A small servo gripper hangs on a robot wrist, where every gram counts. This part carries all its fixed axes. Datum: midway between the two gear axes, fingers towards −y. 20,000 a year.

- Servo below, on four 6 mm standoffs with M3 screws at (0, ±5) and (−48, ±5). Its 9 mm hub reaches down into the part and turns there, at (−13.775, 0).
- Gear post, 7 mm foot, standing on top at (13.775, 0), clamped by an M3 screw.
- Finger links swing on M3 screws at (±5, −19).
- Wrist brackets clamp both faces from y = 15 backwards, with M3 screws at (±5.75, 18.5).
- The fingers move at this part's level. The left one comes back to y = −8.2 near x = −42; shut, both reach y = −26 near x = ±16.
- Loads: servo stall 1.08 N m; 30 N square to the plate at y = −79.
- Gear centres may close by at most 0.27 mm.

All the axes are parallel and start from one level, so a flat plate does the job. I stamp it from 2.5 mm 6061-T6, then tumble and anodise it.

The servo's far screws set the shape: an outrigger 15.5 mm wide reaches x = −51. Its front edge at y = −7.75 stays 0.45 mm behind the open finger. The two outer standoff holes leave only 1.2 mm to the long edges, less than the plate's thickness, so they are drilled after blanking. The gear post and link holes are reamed to 3.03 mm because they place moving parts. The standoff holes are 3.1 mm, close enough to keep the gears in mesh.

A 15.5 mm opening clears the hub and runs on as a 7 mm window along the outrigger. With the slot and two round holes it saves weight. The weakest section is at y = 5, through a standoff hole, where about 16 mm of width carries the knock: 30 x 84 / 17 mm³ = 148 MPa, just over half the alloy's yield.

The model, in CadQuery:

```python
"""Base plate."""

import cadquery as cq

PLATE_T = 2.5
EDGE_R = 0.3  # the blanks' rims, rolled by the die and the tumbler
M3_HOLE = 3.2  # ISO 273 fine, for screws that clamp
CLOSE_HOLE = 3.1  # for screws that also place a gear
PIVOT_HOLE = 3.03  # reamed, so that the whole wall bears; runs greased on an M3 screw
MODULE = 1.45
FULL_TEETH = 19
PITCH_R = MODULE * FULL_TEETH / 2
LINK_X, LINK_Y = 5, -19  # the links' pivots on the base
SEAT_L, SEAT_W = 48, 10  # lug holes of a standard-size servo
BASE_FRONT_Y, BASE_FRONT_W = -24, 16
BASE_REAR_Y, BASE_REAR_W = 22, 18  # between the brackets
BASE_SIDE_X, BASE_SIDE_R = 20.5, 5  # under the driven gear
BASE_CORNER_R = 1.5
OUTRIGGER_ROOT_X, OUTRIGGER_END_X, OUTRIGGER_W, OUTRIGGER_R = -21, -51, 15.5, 2
WINDOW_END_X, WINDOW_W, WINDOW_R = -45, 7, 0.5
HORN_OPENING = 15.5  # under the drive gear
SLOT_X, SLOT_L, SLOT_W = 6.8, 15, 6.5  # under the driven gear
FRONT_HOLE_Y, FRONT_HOLE = -12.5, 7.5
REAR_HOLE_Y, REAR_HOLE = 11.5, 4
BRACKET_SCREW_Y, BRACKET_SCREW_PITCH = 18.5, 11.5
SIDES = (-1, 1)  # left (driven by the servo), right
SEAT = [(x, s * SEAT_W / 2) for x in (0, -SEAT_L) for s in SIDES]
BRACKET_SCREWS = [(s * BRACKET_SCREW_PITCH / 2, BRACKET_SCREW_Y) for s in SIDES]


front = [(s * BASE_FRONT_W / 2, BASE_FRONT_Y) for s in SIDES]
rear = [(-s * BASE_REAR_W / 2, BASE_REAR_Y) for s in SIDES]
root = [(OUTRIGGER_ROOT_X, s * OUTRIGGER_W / 2) for s in SIDES]
end = [(OUTRIGGER_END_X, -s * OUTRIGGER_W / 2) for s in SIDES]
plate = (
    cq.Workplane("XY")
    .polyline([*front, (BASE_SIDE_X, 0), *rear, root[1], *end, root[0]])
    .close()
    .extrude(PLATE_T)
    .edges("|Z and (not >X) and (not <X)")
    .fillet(BASE_CORNER_R)
    .edges("|Z and >X")
    .fillet(BASE_SIDE_R)
    .edges("|Z and <X")
    .fillet(OUTRIGGER_R)
    .faces("|Z")
    .edges()
    .fillet(EDGE_R)
)

window = (  # round the horn's hub and along the outrigger
    cq.Workplane("XY")
    .moveTo(-PITCH_R, 0)
    .circle(HORN_OPENING / 2)
    .extrude(PLATE_T)
    .moveTo((WINDOW_END_X - PITCH_R) / 2, 0)
    .rect(-WINDOW_END_X - PITCH_R, WINDOW_W)
    .extrude(PLATE_T)
    .edges("|Z")
    .filter(lambda e: abs(e.Center().y) > WINDOW_W / 4)
    .fillet(WINDOW_R)
)

holes = (
    cq.Workplane("XY")
    .moveTo(SLOT_X, 0)
    .slot2D(SLOT_L, SLOT_W, 90)
    .moveTo(0, FRONT_HOLE_Y)
    .circle(FRONT_HOLE / 2)
    .moveTo(0, REAR_HOLE_Y)
    .circle(REAR_HOLE / 2)
    .pushPoints(BRACKET_SCREWS)
    .circle(M3_HOLE / 2)
    .pushPoints(SEAT)
    .circle(CLOSE_HOLE / 2)
    .pushPoints([(PITCH_R, 0), *[(s * LINK_X, LINK_Y) for s in SIDES]])
    .circle(PIVOT_HOLE / 2)
    .extrude(PLATE_T)
)

result = plate.cut(window).cut(holes)
```
